Under a haul truck's cab, a box girder 450 wide and 300 high, with 30 mm walls, runs across the frame. At two places beams of the same section butt against it from front and rear, level with it and on one centre line. We need a piece that carries the beams' pull across each joint, above and below, and that also packs up a 100 mm wide bearer at the girder's outer end, on the left, to the height of the one at the left joint. The right joint has no bearer.

Taking the left joint's centre as datum, two M36 bolts pass up into the bearer there, 85 mm ahead of it and 85 mm behind, both 31 mm to the right. A 55 mm socket must reach them from below, through holes that already weaken the girder's lower wall. In a roll-over the girder bends with 1135 kN·m here. Two more such bolts, also 170 mm apart, hold the outer bearer. Five places a truck, 750 pieces a year.

One flat plate can do both jobs, so all five are the same: 900 x 400 x 30 mm, plasma cut from S355 and welded on.

The length runs fore and aft. It covers the girder's 450 mm and laps each beam by 225 mm, which gives the long fillets room to hand over their load. The 400 mm width stays 25 mm inside each edge of the beams. The welds there land on the rounded corners of the sections and have a gap of about 5 mm to fill.

Two 80 mm holes at the bolt positions let the socket through the lower plate, and the bolts through the upper ones. In the girder's lower wall such holes take away 2 x 80 x 30 = 4800 mm². Over the girder's 450 mm, the plate, less its own holes, puts back 290 x 30 = 8700 mm² across the same line.

At the girder's end the plate overhangs by 225 mm front and rear. That is spare steel, and the holes at the right joint serve no bolt. Both are accepted to keep one shape.

CAD program (CadQuery, mm):

```python
"""Girder plate. At each joint, one over and one under the girder splice the beam behind it to the one ahead. Another, on the girder's end, carries the outer bearer. x points forward and y to the left."""

import cadquery as cq

SIDES = (-1, 1)

COLLAR_OUT = 1650
CAB_X = (7270, 9250)
CAB_Y = (1300, 3130)
CAB_T = 4
CAB_POST = ("box", 180, 180, 16)
CAB_MIDDLE, CAB_LONG, CAB_WIDE = (sum(CAB_X) / 2, sum(CAB_Y) / 2), CAB_X[1] - CAB_X[0], CAB_Y[1] - CAB_Y[0]
CAB_SPAN = [size - 2 * CAB_T - CAB_POST[1] for size in (CAB_LONG, CAB_WIDE)]  # between the posts' middles
CAB_CORNERS = [(CAB_MIDDLE[0] + i * CAB_SPAN[0] / 2, CAB_MIDDLE[1] + k * CAB_SPAN[1] / 2) for i in SIDES for k in SIDES]
GIRDER = ("box", 450, 300, 30)
GIRDER_PLATE = (900, 400, 30)
GIRDER_Y = COLLAR_OUT - GIRDER[1] / 2
BEARERS_Y = [y for x, y in CAB_CORNERS[:2]]
GIRDER_BOLTS_X = (-85, 85)
WRENCH_WAY = 80
t = GIRDER_PLATE[2]
holes = [(x, BEARERS_Y[0] - GIRDER_Y) for x in GIRDER_BOLTS_X]

result = (
    cq.Workplane("XY")
    .workplane(offset=-t / 2)
    .rect(*GIRDER_PLATE[:2])
    .pushPoints(holes)
    .circle(WRENCH_WAY / 2)
    .extrude(t)
)
```
